Needed: the upper half of a toddler's prosthetic forearm, a cone 36 mm across at the wrist and 54 mm at x = 56. Measure x from the wrist along the axis, and z up.

- The lower half meets it at z = -5 and is bonded. From x = 9 to 37 its edge has a 1 mm outer leaf to lap under.
- The hand's spigot, 31.7 mm across and 6 mm deep, is bonded in at the wrist.
- A manifold disc, 44.4 mm across, must stop at x = 40 on its way in from behind. A notch in its top, 13.7 mm wide at 19.65 mm from the axis and 1 mm wider for each mm further out, lets it pass a lug under the screw.
- The socket's spigot fills x = 43 to 56, but for a slot for the same lug, 13.3 mm wide at 19.85 mm from the axis and flared like the notch. An M3 x 8 countersunk screw holds it from above at x = 47, with the insert's face 19.85 mm from the axis. It carries up to 78 N along the arm. A 90 N pull on the fingertips, 65 mm ahead of the wrist, can come from any side.
- A flush lid, 1 mm thick at its edge, covers all above (4.8, 19), (10.8, 4.3), (35.5, 4.3) and (50.5, 17.3) in x and z, with these corners rounded by 12, 4, 4 and 4 mm. Two catches, 8 mm wide at x = 31.5, y = ±19.3, hook upward at z = -2. A pin from outside must free one.
- A 35 mm bellows moves inside. Wet use; 40 a year.

What shapes this shell is the lid, which takes away most of the top just where the screw's pull has to get to the wrist. PA12 sintered in powder makes the thin ledges and hooks without a tool.

The wall is 2 mm. Under the lid it is cut back to 0.85 mm, as a ledge round the edge and a spine 24 mm wide down the middle. The spine ties the screw's lug to the wrist: 78 N on 24 x 0.85 mm is about 4 MPa. A 90 N pull across the fingertips bends the shell harder, and is to be tested. A window on each side of the spine gives access to the drive.

The lug is 13 mm wide and flares toward the wall. Its countersink puts the screw's head under the lid. A shoulder 1 mm high stops the manifold at x = 40.

Thickened blocks at the sides end at z = -2, and the lid's catches hook under them. On one side a 1.5 mm hole lets a pin push the catch free. The lower edge has a thin tongue for the bonded lap.

The part in OpenSCAD (millimetres):

```openscad
// Upper forearm.

$fn = 128;

WALL = 2;
LAP_SKIN = 1.0;  // the outer leaf of a half lap
LAP = 2.5;
LEDGE = 2;
GLUE = 0.15;
SEAM = 0.3;
SEAM_BEVEL = 0.3;
LEAD_IN = 0.5;
WRIST_R = 18;
FOREARM_R = 27;
FOREARM_L = 56;
SPLIT_Z = -5;
WRIST_SPIGOT_L = 6;
SOCKET_SPIGOT_L = 13;
SHOULDER_W = 1.5;
SHOULDER_H = 1;
PANEL_Z = 4.3;
PANEL_CORNER_R = 4;
PANEL_OUTLINE = [[4.8, 35], [4.8, 19], [10.8, PANEL_Z], [35.5, PANEL_Z], [50.5, 17.3], [50.5, 35]];
SPINE_W = 24;  // the ledge runs on under the panel's crown, and ties the top screw's lug to the wrist
WINDOW_X = [10.5, 47.5];
WINDOW_R = 4;
CATCH_X = 31.5;
CATCH_W = 8;
CATCH_Y = 19.3;
CATCH_Z = -2;
BARB_H = 2.5;
RELEASE_D = 1.5;  // a pin through this hole frees the catch on the +y side
TOP_FIXING_X = 47;
TOP_FIXING_HEAD = 22.5;
TOP_FIXING_SEAT = 20;
TOP_FIXING_WIDTH = 13;
BOSS_L = 9;
SOCKET_SCREW_L = 8;
SOCKET_SCREW_HEAD_D = 6.72;
SOCKET_SCREW_HOLE = 3.2;
SEAT_L = 3;

function forearm_r(x) = WRIST_R + (FOREARM_R - WRIST_R) * x / FOREARM_L;
function inner(x) = forearm_r(x) - WALL;

SPIGOT_X = FOREARM_L - SOCKET_SPIGOT_L;
SEAT_X = SPIGOT_X - SEAT_L;
LAP_IN = LAP_SKIN + GLUE;
RIB_ROOT = LAP_IN + 0.3;  // how far under the outside a rib or catch begins

// The arc that rounds corner p, between its neighbours a and b, of a counterclockwise outline.
function rounded(a, p, b, r, steps = 16) =
    let (
        u = (a - p) / norm(a - p),
        v = (b - p) / norm(b - p),
        half = acos(u * v) / 2,
        centre = p + (u + v) / norm(u + v) * r / sin(half),
        start = p + u * r / tan(half) - centre,
        from = atan2(start[1], start[0]),
        sweep = 180 - 2 * half
    )
    [for (i = [0 : steps]) centre + r * [cos(from + sweep * i / steps), sin(from + sweep * i / steps)]];

// The outline [x, r], revolved about the x axis.
module turned(points) {
    rotate([0, 90, 0])
        rotate_extrude()
            polygon([for (p = points) [p[1], p[0]]]);
}

module block(x, y, z) {
    translate([x[0], y[0], z[0]])
        cube([x[1] - x[0], y[1] - y[0], z[1] - z[0]]);
}

// A side outline with its inner corners rounded, grown and run right across the arm.
module side_cut(outline, radii, grow = 0) {
    last = len(outline) - 1;
    points = concat(
        [outline[0]],
        [for (i = [1 : last - 1], p = rounded(outline[i - 1], outline[i], outline[i + 1], radii[i - 1])) p],
        [outline[last]]
    );
    rotate([90, 0, 0])
        linear_extrude(100, center = true)
            offset(delta = grow)
                polygon(points);
}

module cone(inset, x0 = -1, x1 = FOREARM_L + 1) {
    turned([[x0, 0], [x0, forearm_r(x0) - inset], [x1, forearm_r(x1) - inset], [x1, 0]]);
}

module panel_cut(grow) {
    side_cut(PANEL_OUTLINE, [3 * PANEL_CORNER_R, PANEL_CORNER_R, PANEL_CORNER_R, PANEL_CORNER_R], grow);
}

// The openings under the panel, one on each side of the spine.
module panel_windows() {
    intersection() {
        linear_extrude(FOREARM_R)
            for (way = [-1, 1])
                translate([(WINDOW_X[0] + WINDOW_X[1]) / 2, way * (SPINE_W + FOREARM_R) / 2])
                    offset(r = WINDOW_R)
                        offset(delta = -WINDOW_R)
                            square([WINDOW_X[1] - WINDOW_X[0], FOREARM_R], center = true);
        panel_cut(-LEDGE);
    }
}

// A bar along the forearm that widens from its foot toward the wall.
module flared(half, foot, start, end) {
    rise = 12;
    translate([start, 0, 0])
        rotate([90, 0, 90])
            linear_extrude(end - start)
                polygon([
                    [-half, foot], [half, foot],
                    [half + rise / 2, foot + rise], [-half - rise / 2, foot + rise]
                ]);
}

// The forearm's lug under the socket's screw; it also keys the socket, and the manifold's notch passes over it.
module lug(start) {
    flared(TOP_FIXING_WIDTH / 2, TOP_FIXING_SEAT, start, FOREARM_L - LEAD_IN);
}

module screw_hole() {
    head = SOCKET_SCREW_HEAD_D / 2;
    shank = SOCKET_SCREW_HOLE / 2;
    translate([TOP_FIXING_X, 0, TOP_FIXING_HEAD])
        rotate_extrude()
            polygon([
                [0, -SOCKET_SCREW_L], [shank, -SOCKET_SCREW_L], [shank, shank - head],
                [head, 0], [head, 2 * WALL], [0, 2 * WALL]
            ]);
}

module forearm_tube() {
    bore = WRIST_R - WALL;
    turned([
        [0, bore + LEAD_IN], [0, WRIST_R - SEAM_BEVEL], [SEAM_BEVEL, forearm_r(SEAM_BEVEL)],
        [FOREARM_L - SEAM_BEVEL, forearm_r(FOREARM_L - SEAM_BEVEL)],
        [FOREARM_L, FOREARM_R - SEAM_BEVEL], [FOREARM_L, inner(FOREARM_L)],
        [SEAT_X, inner(SEAT_X)], [SEAT_X, inner(SEAT_X) - SHOULDER_H],
        [SEAT_X - SHOULDER_W, inner(SEAT_X) - SHOULDER_H], [SEAT_X - SHOULDER_W, inner(SEAT_X - SHOULDER_W)],
        [WRIST_SPIGOT_L + 2, inner(WRIST_SPIGOT_L + 2)], [WRIST_SPIGOT_L, bore], [LEAD_IN, bore]
    ]);
}

module forearm_lap() {
    block([WRIST_SPIGOT_L + 3, SEAT_X - 3], [-30, 30], [SPLIT_Z - LAP, SPLIT_Z + 1]);
}

module lip() {
    intersection() {
        cone(LAP_IN);
        forearm_lap();
    }
}

module below() {
    difference() {
        block([-1, FOREARM_L + 1], [-30, 30], [-30, SPLIT_Z + GLUE / 2]);
        lip();
    }
}

module rebate() {
    difference() {
        panel_cut(SEAM / 2);
        cone(LAP_IN);
    }
}

module lugs() {
    intersection() {
        for (side = [0, 1])
            mirror([0, side, 0])
                block(
                    [CATCH_X - CATCH_W / 2 - 1, SEAT_X - SHOULDER_W / 2],
                    [CATCH_Y + GLUE, 30],
                    [CATCH_Z, PANEL_Z + LAP]
                );
        cone(WALL - 0.5);
    }
}

// on the spine's underside
module tongue() {
    intersection() {
        lug(TOP_FIXING_X - BOSS_L / 2);
        cone(RIB_ROOT);
    }
}

difference() {
    union() {
        difference() {
            union() {
                forearm_tube();
                lugs();  // the panel's catches hook under these, and they stiffen the opening's corners
            }
            below();
            rebate();
            panel_windows();
        }
        tongue();
    }
    screw_hole();
    translate([CATCH_X, 0, CATCH_Z - BARB_H / 2])
        rotate([-90, 0, 0])
            cylinder(d = RELEASE_D, h = FOREARM_R);
}
```
